Each axle end of a slope mower needs a hub, and one pattern should serve both: at one end it carries the wheel, whose 4 mm rim disc has a 46.4 mm bore, at the other a 6 mm chain sprocket with a 46.2 mm bore, both held by three M10 bolts on a 90 mm circle. From the bearing that it presses on, whose inner ring is 38 mm across, the disc or sprocket seats at 22 mm and the axle's end washer at 29 mm; a V-ring seal for a 46 mm shaft, 7 mm wide, turns with the hub and runs on the face of the axle housing, 5 mm out from the bearing. The axle is 30 mm with 8 x 7 keys sunk 4 mm, the torque is 182 Nm, under which no key may bear more than 120 MPa, and a 5 mm hexagon key must reach bolts on a 72 mm circle behind the sprocket. That makes 1,600 a year, working in wet grass.

Torque decides the keys. 182 Nm at 15 mm radius is 12.1 kN, and a key 28 mm long bears on 3 mm of height: one would see 144 MPa, which is too much. Two never share evenly; counted as one and a half, they see 96. So the bore has two keyways, opposite each other.

The hub is turned from C45 and broached. A 38 mm nose, 2 mm long, touches only the bearing's inner ring. Behind it a 46 mm boss gives the seal 10 mm to sit on. A whole nose would keep only 0.7 mm over the keyways, and 0.3 mm at their corners, which the broach could tear or push out. So before broaching, a slot is milled across the nose where both keyways come out, 8 mm wide and through its whole 2 mm. Water can then run in over the keys and come out behind the seal, so at the wheel end the outer ends of the keyways are filled with liquid gasket before the washer goes on.

The flange is 110 mm across and 10 thick, so the three M10 threads have a full diameter of engagement and need no nuts behind. Past the flange the 46 mm boss goes on for 7 mm and centres rim or sprocket, which leaves the bolts only to clamp.

One 10 mm hole, 36 mm from the centre, lets the hexagon key through; turning the axle brings it over each bolt. The wheel end doesn't need that hole, but a single pattern means one spare to stock.

CAD program (CadQuery, mm):

```python
"""Hub."""

import cadquery as cq

KEYS = {30: (8, 7, 4)}


def key_top(shaft):
    return shaft / 2 - KEYS[shaft][2] + KEYS[shaft][1] + 0.3


AXLE_D = 30
AXLE_PCD = 72
HUB_LONG = 29
HUB_FACE = 22
HUB_BOSS = 46
WHEEL_PCD = 90
HUB_FLANGE = 10
HUB_D = 110
NOSE_D = 38
NOSE_LONG = 2
EDGE = 0.5  # lead-in chamfer on each outside corner
KEY_WAY_IN = [(0, AXLE_PCD / 2)]  # through this hole in sprocket and hub a hexagon key reaches the screws of the axle housing

nose = cq.Workplane("XY").circle(NOSE_D / 2).extrude(NOSE_LONG).faces("<Z").edges().chamfer(EDGE)
boss = (
    cq.Workplane("XY", origin=(0, 0, NOSE_LONG))
    .circle(HUB_BOSS / 2)
    .extrude(HUB_LONG - NOSE_LONG)
    .edges("%CIRCLE")
    .chamfer(EDGE)
)
flange = (
    cq.Workplane("XY", origin=(0, 0, HUB_FACE - HUB_FLANGE))
    .circle(HUB_D / 2)
    .extrude(HUB_FLANGE)
    .edges("%CIRCLE")
    .chamfer(EDGE)
)
bore = cq.Workplane("XY").circle(AXLE_D / 2).extrude(HUB_LONG)

hub = (
    boss.union(nose)
    .union(flange)
    .cut(bore)
    .faces("<Z or >Z")
    .edges(cq.selectors.RadiusNthSelector(0))
    .chamfer(EDGE)
)

# twin keyways
key_wide = KEYS[AXLE_D][0]
hub = hub.cut(cq.Workplane("XY").rect(2 * key_top(AXLE_D), key_wide).extrude(HUB_LONG))
# opens the nose over both keyways, where the broach would tear a thin skin
hub = hub.cut(cq.Workplane("XY").rect(40, key_wide).extrude(NOSE_LONG))

# threads are plain
flange_face = cq.Workplane("XY", origin=(0, 0, HUB_FACE))
hub = hub.copyWorkplane(flange_face).polarArray(WHEEL_PCD / 2, 30, 360, 3).hole(10, HUB_FLANGE)
hub = hub.copyWorkplane(flange_face).pushPoints(KEY_WAY_IN).hole(10, HUB_FLANGE)

result = hub
```
